A 68 kg laboratory centrifuge stands on four of these, on a smooth bench, and must neither slide nor pass on its hum. Measured down from the underside of the base plate, motor-mount studs reach 16 mm, and they must stay clear of the bench under load. Each foot sits at an M6 thread, 24.5 mm from the nearest outer face of the cabinet. The thread is a clinch nut, pressed from above into an 8.7 mm hole through the 4 mm base plate; its shank fills only the top 0.9 mm of the hole. An M6 button-head screw, head 10.5 x 3.3 mm, comes up from below with a 12 x 1.6 mm washer and a steel sleeve 8 mm across and 5 mm long. Annual need: 4,000.

Natural rubber grips the bench and damps vibration, and compression moulding gives the whole shape in one step. The foot is 20 mm high, so the studs start 4 mm clear. Each foot carries about 170 N on some 1,000 mm² of flat ring, or 0.17 MPa, which squeezes it by roughly 1 mm.

The body widens from 42 mm at the bench to 46 mm at the plate, which stays inside the cabinet's outline and helps it leave the mould. At the top a 6 mm web has an 8.2 mm hole for the sleeve. The washer should pinch the rubber by about 1 mm and the screw then tighten on steel. But the 5 mm sleeve is narrower than the hole in the plate and slides 3.1 mm up it to the nut, so the washer would crush the web by 4.1 mm, to 1.9 mm. The sleeve's designer is therefore asked for one 8 mm long, still 8 mm across, before any feet are fitted: it bears on the nut, stands 4.9 mm below the plate and leaves a pinch of 1.1 mm. The web and its hole are drawn for that sleeve. Below the web the bore opens to about 14 mm, which takes the washer and keeps the screw head 10 mm above the bench.

The model, in CadQuery:

```python
"""Foot. z = 0 is the bench and z = FLOOR the underside of the base plate."""

import cadquery as cq

FLOOR = 20
FOOT_WEB = 6

result = (
    cq.Workplane("XZ")
    .polyline(
        [
            (7, 0),
            (21, 0),
            (23, FLOOR),
            (4.1, FLOOR),
            (4.1, FLOOR - FOOT_WEB),
            (6.8, FLOOR - FOOT_WEB),
        ]
    )
    .close()
    .revolve(360, (0, 0, 0), (0, 1, 0))
    .faces("<Z")
    .edges(cq.selectors.RadiusNthSelector(-1))
    .fillet(2)
)
```
